- Locks the front half of a robot's torso cover to the back half at both shoulder seams, without visible screws.
- Datum: seam plane, middle of the body, ground.
- Front cover: 3.1 thick, its seam edges 0.2 ahead of the seam plane. Outside at height 780: half width 152, front 88 ahead of the seam plane; at 806: 120 and 69.
- In each seam edge, inside: a round notch, 6.35 diameter, 6 long, its axis at height 784.5 and 5.0 inside the outer face.
- The back half arrives 12 high and drops. It brings two pointed pegs, 6 diameter and 13 long, at ±111 across and 8 ahead of the seam plane. When home they hang from a shelf whose underside is at 787.
- Formed covers vary by up to 3 in width and height.
- Load: 34 N pulling one seam open.
- Yearly need: 60.

What must be exact here is the distance from peg to seam; everything else has to forgive a formed cover. Printed PA12 gives the curved band, shelves and keys in one piece.

The band is 3 mm thick and 16 mm high, from 780 mm up, and follows the wall with a 0.15 mm glue line. Round keys, 6.05 mm in diameter, sit in the seam's notches and fix its place while the glue sets.

At each end a 4 mm shelf carries an eye of 12 x 8 mm. Its flank toward the seam stands 0.2 mm behind the peg and does the holding. Across the body the peg has 3 mm to either side. The shelf's top is at 784 mm, so a peg raised by 12 mm passes 2 mm above it. On a back cover formed 3 mm low it would meet the shelf's edge by 1 mm; that half is raised by 14 mm, and its pegs pass 1 mm above.

Between eye and seam 4.6 mm of material remain: 34 x 12 / 4 = 102 N mm on 14 mm³ is 7 MPa. The wall leans far inward here, so the band's top edge is cut back to a short upright land.

The part in FreeCAD (millimetres):

```python
"""Front shoulder rib. The seam plane lies at y = 22 and the front looks toward -y; x counts from the middle of the body, z from the ground."""

import FreeCAD as App
import Part
from FreeCAD import Vector
from math import cos, hypot, pi, sin

AXIS_Y = 22  # the seam plane
SIDES = {1: "left", -1: "right"}
BOND = 0.15  # glue line
TORSO_ROWS = [
    (250, 130, -79, 179, AXIS_Y, 1.85, 2.3),
    (300, 111, -55, 157, AXIS_Y, 1.9, 2.35),
    (360, 99, -34, 139, AXIS_Y, 1.9, 2.4),
    (420, 96, -28, 130, AXIS_Y, 1.95, 2.4),
    (500, 102, -44, 124, AXIS_Y, 2.05, 2.35),
    (580, 119, -69, 122, AXIS_Y, 2.2, 2.3),
    (645, 139, -85, 123, AXIS_Y, 2.3, 2.3),
    (695, 154, -90, 123, AXIS_Y, 2.3, 2.3),
    (738, 163, -84, 119, AXIS_Y, 2.3, 2.3),
    (780, 152, -66, 106, AXIS_Y, 2.25, 2.25),
    (806, 120, -47, 90, AXIS_Y, 2.15, 2.15),
    (823, 74, -29, 73, AXIS_Y, 2.05, 2.05),
    (833, 45, -22, 66, AXIS_Y, 2, 2),
    (846, 37, -15, 59, AXIS_Y, 2, 2),
]
TORSO_WALL = 3.1
SEAM_X = 153
SEAM_GAP = 0.2
RIB_T = 3
LOCK_RIB_H, LOCKS = 16, {"chest": (590, 106), "shoulder": (780, 111)}  # height, and distance of the pegs from the middle
LOCK_Y, LOCK_W, LOCK_T, LOCK_PEG_D = AXIS_Y - 8, 18, 4, 6
LOCK_EYE, LOCK_PLAY = (12, 8), 0.2  # only the eye's flank toward the seam holds; the shells may be 3 wider or narrower, higher or lower
NOTCH_D, NOTCH_BITE, NOTCH_L = 6.35, 1.3, 6  # routed in the inside of the seams, for the ribs' keys
RIB_LAND = 1.5


def even(rows, count):
    """Rows at even steps, on curves that pass through the given ones and never overshoot them."""
    steps = [hypot(b[0] - a[0], max(abs(v - u) for u, v in zip(a[1:4], b[1:4]))) for a, b in zip(rows, rows[1:])]
    rates = [[(v - u) / h for u, v in zip(a, b)] for a, b, h in zip(rows, rows[1:], steps)]
    slopes = [rates[0], *([2 * p * q / (p + q) if p * q > 0 else 0 for p, q in zip(a, b)] for a, b in zip(rates, rates[1:])), rates[-1]]
    out = []
    for i in range(count):
        s, k = i * sum(steps) / (count - 1), 0
        while k < len(steps) - 1 and s > steps[k]:
            s, k = s - steps[k], k + 1
        t, h = s / steps[k], steps[k]
        out.append([(1 + 2 * t) * (1 - t) ** 2 * a + t * (1 - t) ** 2 * h * p + t * t * (3 - 2 * t) * b + t * t * (t - 1) * h * q for a, b, p, q in zip(rows[k], rows[k + 1], slopes[k], slopes[k + 1])])
    return out


def oval(z, half, front, back, mid, full_front, full_back, count=32):
    """Points round a level section; a fullness of 2 is an ellipse, 5 nearly a rectangle."""
    points = []
    for k in range(count):
        c, s = cos(2 * pi * (k + 0.5) / count), sin(2 * pi * (k + 0.5) / count)
        full, depth = (full_back, back - mid) if s > 0 else (full_front, mid - front)
        r = (abs(c) ** full + abs(s) ** full) ** (-1 / full)
        points.append(Vector(half * r * c, mid + depth * r * s, z))
    return points


def rings(section, rows, wall, count):
    """The sections of a skin, each point moved inward by wall along the skin's normal."""
    grid, out = [section(*row) for row in even(rows, count)], []
    for i, ring in enumerate(grid):
        below, above = grid[max(i - 1, 0)], grid[min(i + 1, count - 1)]
        points = [p - (ring[(k + 1) % len(ring)] - ring[k - 1]).cross(above[k] - below[k]).normalize() * wall for k, p in enumerate(ring)]
        level = sum(p.z for p in points) / len(points)
        out.append([Vector(p.x, p.y, level) for p in points] if i in (0, count - 1) else points)
    return out


def skin(section, rows, wall=0.0, count=24):
    wires = []
    for ring in rings(section, rows, wall, count):
        curve = Part.BSplineCurve()
        curve.interpolate(Points=ring, PeriodicFlag=True, Parameters=[float(k) for k in range(len(ring) + 1)])
        wires.append(Part.Wire([curve.toShape()]))
    return Part.makeLoft(wires, True, False, False, 8)


def torso_skin(wall=0.0):
    return skin(oval, TORSO_ROWS, wall, 40)


def row_at(rows, z):
    fine = even(rows, 400)
    a, b = next((a, b) for a, b in zip(fine, fine[1:]) if a[0] <= z <= b[0])
    return [u + (v - u) * (z - a[0]) / (b[0] - a[0]) for u, v in zip(a, b)]


def slab(x, y, z):
    """A box between three pairs of coordinates."""
    return Part.makeBox(abs(x[1] - x[0]), abs(y[1] - y[0]), abs(z[1] - z[0]), Vector(min(x), min(y), min(z)))


def notches(way, where):
    """On the seam's face, at both ends of a rib."""
    z = LOCKS[where][0] + LOCK_RIB_H / 2
    below, half, above = (row_at(TORSO_ROWS, z + step)[1] for step in (-1, 0, 1))
    centre = Vector(half, 0, z) - Vector(2, 0, below - above).normalize() * (TORSO_WALL - NOTCH_BITE + NOTCH_D / 2)
    return [Vector(side * centre.x, AXIS_Y + way * SEAM_GAP, centre.z) for side in SIDES]


way = -1
where = "shoulder"

shelf, x = LOCKS[where]
low = shelf
seam, pegs = AXIS_Y + way * SEAM_GAP, [(side * x, LOCK_Y) for side in SIDES]

rib = slab((-SEAM_X, SEAM_X), (seam, AXIS_Y + way * 200), (low, low + LOCK_RIB_H))
inside = torso_skin(TORSO_WALL + BOND + RIB_T)
rib = rib.cut(inside)

# the wall leans far in here, and the top edge is cut back to a land
level = Part.makePlane(400, 400, Vector(-200, -200, low + LOCK_RIB_H - RIB_LAND))
mouth = level.common(inside).Faces[0]
rib = rib.cut(mouth.translated(Vector(0, 0, -2 * RIB_LAND)).extrude(Vector(0, 0, 4 * RIB_LAND)))

shelves = [slab((side * (x - LOCK_W / 2), side * SEAM_X), (seam, AXIS_Y + way * 20), (shelf, shelf + LOCK_T)) for side in SIDES]
rib = rib.multiFuse(shelves).removeSplitter()
rib = rib.common(torso_skin(TORSO_WALL + BOND))

out = Vector(0, -way, 0)
keys = [Part.makeCylinder(NOTCH_D / 2 - BOND, NOTCH_L - 2 * BOND, p + out * (BOND - NOTCH_L), out) for p in notches(way, where)]
rib = rib.multiFuse(keys).removeSplitter()

for peg_x, peg_y in pegs:
    flank = peg_y + LOCK_PEG_D / 2 + LOCK_PLAY
    eye = slab((peg_x - LOCK_EYE[0] / 2, peg_x + LOCK_EYE[0] / 2), (flank - LOCK_EYE[1], flank), (shelf, shelf + LOCK_T))
    eye = eye.makeFillet(2, [e for e in eye.Edges if abs(e.Vertexes[0].Z - e.Vertexes[1].Z) > 1])
    rib = rib.cut(eye)

result = rib.removeSplitter()
Part.show(result)
```
